A gearmotor sits dry inside a flooding pontoon and turns a gear on the other side of the hull wall. This part closes the motor's case on the gear side and supports motor and shaft.

Datum: shaft axis, z = 0 at the hull's two seats, z positive toward the motor.

- Seats: 6.4 mm bosses, 21 mm to either side of the axis, with 2.3 mm pilots.
- Hull wall: z = -12 to -9, with an 11 mm hole on the axis.
- Gear: face width centred at z = -20.25, hub ending at z = -14. It pushes sideways with 11.4 N.
- Motor: mounting face at z = 6, pilot 7 x 2.5 mm, two M3 holes 17 mm apart, shaft 4 mm at 60 rpm. Its M3 x 10 screws come from the gear side, with an O-ring under each head.
- Motor case: 27 mm bore, flanged, slid on from the motor's side.
- To be held: shaft bush 4 x 8 x 4, lip seal 4 x 8 x 3, O-ring 24 x 1.5.

Must keep out 1 m of chlorinated or salt water. 20,000 a year.

The gear overhangs, so the bush belongs as near to it as possible. A nose 11 mm across runs through the hull wall to z = -13.5, half a millimetre from the gear's hub, and the wall's hole centres it. The bush sits at its mouth and carries 11.4 x 26.25 / 17.5 = 17 N, about 1 MPa on 4 x 4 mm. The lip seal lies behind it, against a shoulder.

On the motor side a 7.06 mm recess centres the gearbox, and two thick pads pass its M3 screws. Their holes lead from the flooded side to the motor, so the O-rings under their heads seal on the flange. A ring enters the case; its land of about 24.7 mm in the 27 mm bore squeezes the O-ring by some 20%.

The flange is 2.5 mm thick, with two ears on the hull's seats, so the same screws can clamp case, cover and hull.

ASA is stiff enough and injection moulds to these fits. Nose and ring lie on one axis, so the mould opens along it and parts through the flange.

CAD program (CadQuery, mm):

```python
"""Drive cover. The gearmotor is piloted in it and screwed to it. Its nose pilots in the hull, and holds the lip seal and the shaft's outer bearing."""

import math
import cadquery as cq

SKIN = 2.5  # the flange's thickness
THIN = 2.0  # wall of the motor's case
DRAFT = 1.0
CLEAR = 3.2
LEAD_IN = 0.4
DRIVE_SEAT = 108
DRIVE_EARS = 21
DRIVE_NOSE_D = 11
GEARMOTOR_FACE = 114
CASE_BORE = 27
GEARMOTOR_HOLES, GEARMOTOR_BOSS = (-8.5, 8.5), (7, 2.5)  # the 25GA370's face: two M3 holes 17 apart, and its pilot


def peg(at, way, d, length, draft=0.0):
    """A round boss or core pin from its free end, growing by the draft."""
    if not draft:
        return cq.Solid.makeCylinder(d / 2, length, cq.Vector(*at), cq.Vector(*way))
    return cq.Solid.makeCone(d / 2, d / 2 + length * math.tan(math.radians(draft)), length, cq.Vector(*at), cq.Vector(*way))


def turned(points):
    """A profile of (radius, z) points, revolved about Z."""
    return cq.Workplane("XZ").polyline(points).close().revolve(360, (0, 0, 0), (0, 1, 0))


UP = (0, 0, 1)
SEAL_D, SEAL_L, SLEEVE_L, NOSE_L, COVER_SPIGOT = 8, 3, 4, 13.5, GEARMOTOR_FACE - DRIVE_SEAT
DRIVE_FLANGE_R = CASE_BORE / 2 + THIN + 1.3


def drive_flange():
    ears = cq.Workplane("XY").slot2D(2 * DRIVE_EARS + 9, 9).extrude(SKIN)
    return (
        cq.Workplane("XY")
        .circle(DRIVE_FLANGE_R)
        .extrude(SKIN)
        .union(ears)
        .faces(">Z")
        .workplane(origin=(0, 0, 0))
        .pushPoints([(DRIVE_EARS, 0), (-DRIVE_EARS, 0)])
        .hole(CLEAR)
    )


r, nose, bore, boss = CASE_BORE / 2, DRIVE_NOSE_D / 2, SEAL_D / 2, GEARMOTOR_BOSS[0] / 2 + 0.03
shoulder, floor = SLEEVE_L + SEAL_L - NOSE_L, COVER_SPIGOT - GEARMOTOR_BOSS[1] - 0.3

cover = (
    drive_flange()
    .union(turned([(0, -NOSE_L), (nose - 0.45, -NOSE_L), (nose - 0.1, 0.6 - NOSE_L), (nose + 0.03, 0), (0, 0)]))
    .union(turned([(r - 3.6, SKIN), (r - 0.1, SKIN), (r - 0.13, SKIN + 1), (r - 1.15, SKIN + 1), (r - 1.2, COVER_SPIGOT), (r - 3.4, COVER_SPIGOT)]))
    .union(turned([(0, SKIN), (boss + 1.7, SKIN), (boss + 1.6, COVER_SPIGOT), (0, COVER_SPIGOT)]))
)
for x in GEARMOTOR_HOLES:
    pad = (
        cq.Workplane("XY", origin=(x - math.copysign(0.5, x), 0, SKIN))
        .rect(6.2, 6)
        .extrude(COVER_SPIGOT - SKIN, taper=DRAFT)
    )
    cover = cover.union(pad)
for x in GEARMOTOR_HOLES:
    cover = cover.cut(cq.Workplane(obj=peg((x, 0, 0), UP, CLEAR, COVER_SPIGOT, DRAFT)))

cover = cover.cut(
    turned([
        (0, -NOSE_L), (bore + 0.3, -NOSE_L), (bore, 0.6 - NOSE_L), (bore, SLEEVE_L - NOSE_L), (bore - 0.05, shoulder),
        (3, shoulder), (2.9, floor), (boss, floor), (boss, COVER_SPIGOT - LEAD_IN),
        (boss + LEAD_IN, COVER_SPIGOT), (0, COVER_SPIGOT),
    ])
)

result = cover
```
